A servo motor's encoder sits on the motor's rear plate and needs a lid that keeps out dust and water jets and stands knocks. Datum: shaft axis; z = 0 at the joint with the plate, rearward positive.

- Spigot on the plate: 79.9 mm outside, 7 mm long, with a 2 mm O-ring in its groove 2.5 to 5.2 mm from the joint; the ring stands 80.8 mm across before it is squeezed.
- Seat on the plate: 103 mm outside.
- Four M4 × 12 socket screws at radius 46.5, at 0°, 90°, 180° and 270°; at least 7 mm of each must be in the plate.
- Inside: encoder and lead fill a cylinder of radius 36 up to z 22.
- Room: up to z 50.
- A workshop must be able to get it off after years on its seal.
- IP65, about 110 °C, 10,000 a year.

The lid is a closed cup with a thick rim, and its bore has to seal on an O-ring. A die casting in A380 gives the cup in one shot; only the joint face, the bore and the screw holes are machined.

The bore is 80 mm, and its mouth flares by 0.75 mm a side over 2 mm, so the standing O-ring slides in without being cut. The end wall is 2.5 mm thick. At 28 mm overall it leaves 3.5 mm over the encoder.

The rim is 4 mm thick under the screw heads, which puts 8 mm of each screw in the plate. Bosses 6.5 mm high surround the heads, and a raised lip, 7 mm high, stiffens the rim.

Two notches in the joint face, 7.6 mm wide and 1.5 mm deep, take a screwdriver to lever the lid off. They reach 4.8 mm in from the edge and stay well outside the sealing bore.

The model, in build123d:

```python
"""Encoder cover."""

import functools
import math
from build123d import *

STOCK = 0.5  # left on the castings' machined faces
OUTER_DRAFT, INNER_DRAFT = 1.5, 3
MARK_D = 1.6
MARK_DEPTH = 0.4
SPIGOT_L = 7
MOUTH_L, MOUTH_FLARE = 2, 0.75
COVER_BOSS_D = 9
COVER_BORE = 80
COVER_L, COVER_WALL = 28, 2.5
RIM_D, RIM_T, LIP_W, LIP_H, CAP_D, CAP_R = 103, 4, 2, 7, 83, 3
COVER_CIRCLE, COVER_SEAT_D = 93, 7.6
PAD_ANGLE, PAD_W, STAY_ANGLE, STAY_W, CAP_MARK_Y = 40, 9, 58, 1.6, 34.5
LEVER_ANGLE, LEVER_W, LEVER_L, LEVER_H = 20, 8, 5, 1.5  # two notches in the joint face take a screwdriver
CLEAR = {3: 3.4, 4: 4.5}
ON_BASE = (Align.CENTER, Align.CENTER, Align.MIN)


def lean(depth, angle):
    return depth * math.tan(math.radians(angle))


def polar(radius, angle):
    return radius * math.cos(math.radians(angle)), radius * math.sin(math.radians(angle))


def mirrored_angles(angle):
    return [angle, 180 - angle, 180 + angle, -angle]


COVER_SCREWS = [polar(COVER_CIRCLE / 2, a) for a in range(0, 360, 90)]


def outline(*corners, plane=Plane.XY):
    """A face from corners (x, y) or (x, y, rounding)."""
    with BuildSketch(plane) as face:
        Polygon(*[c[:2] for c in corners], align=None)
        for x, y, *rounding in corners:
            if rounding:
                fillet(face.vertices().sort_by_distance((x, y, 0))[0], rounding[0])
    return face.sketch


def half_section(*corners):
    """A face to revolve about z, from corners (radius, z) or (radius, z, rounding)."""
    return outline(*corners, plane=Plane.XZ)


def lever_notches():
    with BuildPart() as notches:
        with BuildSketch(Plane.XY.offset(-2 * STOCK)):
            with PolarLocations(RIM_D / 2, 2, LEVER_ANGLE):
                RectangleRounded(2 * LEVER_L, LEVER_W, 1.5)
        extrude(amount=LEVER_H + 2 * STOCK, taper=10)
    return notches.part


@functools.cache
def cover_casting():
    cap_r, rim_r, mouth_r = CAP_D / 2, RIM_D / 2, COVER_BORE / 2 - STOCK
    root_r, ceiling = cap_r + lean(COVER_L - RIM_T, OUTER_DRAFT), COVER_L - COVER_WALL
    middle, reach = (root_r + rim_r - LIP_W) / 2, rim_r - LIP_W - root_r + 2
    notches = lever_notches()
    with BuildPart() as casting:
        revolve(half_section(
            (mouth_r, -STOCK), (rim_r, -STOCK), (rim_r - lean(LIP_H, 2), LIP_H, 0.6), (rim_r - LIP_W, LIP_H, 0.6), (rim_r - LIP_W - 0.3, RIM_T, 0.8),
            (root_r, RIM_T, 0.8), (cap_r, COVER_L, CAP_R), (0, COVER_L), (0, ceiling), (mouth_r - lean(ceiling, 2), ceiling, 1.5)), Axis.Z)
        with BuildSketch(Plane.XY.offset(RIM_T - 1)):  # screw bosses, pads and thin stays on the rim
            with Locations(*COVER_SCREWS):
                Circle(COVER_BOSS_D / 2 + 0.3)
            for angles, width in ((PAD_ANGLE, PAD_W), (STAY_ANGLE, STAY_W + 0.6)):
                with Locations(*[Rot(0, 0, a) * Pos(middle, 0) for a in mirrored_angles(angles)]):
                    Rectangle(reach, width)
        extrude(amount=LIP_H - RIM_T + 0.5, taper=INNER_DRAFT)
        with BuildSketch(Plane.XY.offset(LIP_H - 0.5)):
            with Locations(*[Rot(0, 0, a) * Pos(middle, 0) for a in mirrored_angles(PAD_ANGLE)]):
                RectangleRounded(PAD_W / 2, PAD_W - 2 * STAY_W, 1)
        extrude(amount=-2, taper=10, mode=Mode.SUBTRACT)
        with BuildSketch(Plane.XY.offset(COVER_L)):
            with Locations((0, CAP_MARK_Y)):
                Circle(MARK_D / 2)
        extrude(amount=-MARK_DEPTH, taper=30, mode=Mode.SUBTRACT)
        with Locations(*[(x, y, -STOCK) for x, y in COVER_SCREWS]):  # cored for the drill
            Cone(CLEAR[4] / 2 - STOCK - 0.3, CLEAR[4] / 2 - STOCK, LIP_H + STOCK, align=ON_BASE, mode=Mode.SUBTRACT)
        add(notches, mode=Mode.SUBTRACT)
    return casting.part


bore_r, depth = COVER_BORE / 2, SPIGOT_L + 1
with BuildPart() as cover:
    add(cover_casting())
    revolve(half_section(
        (0, -1), (RIM_D, -1), (RIM_D, 0), (bore_r + MOUTH_FLARE, 0), (bore_r, MOUTH_L), (bore_r, depth), (bore_r - 2, depth + 2), (0, depth + 2)), Axis.Z, mode=Mode.SUBTRACT)
    with Locations(*[(x, y, LIP_H) for x, y in COVER_SCREWS]):
        CounterBoreHole(CLEAR[4] / 2, COVER_SEAT_D / 2, LIP_H - RIM_T, LIP_H)

result = cover.part
```
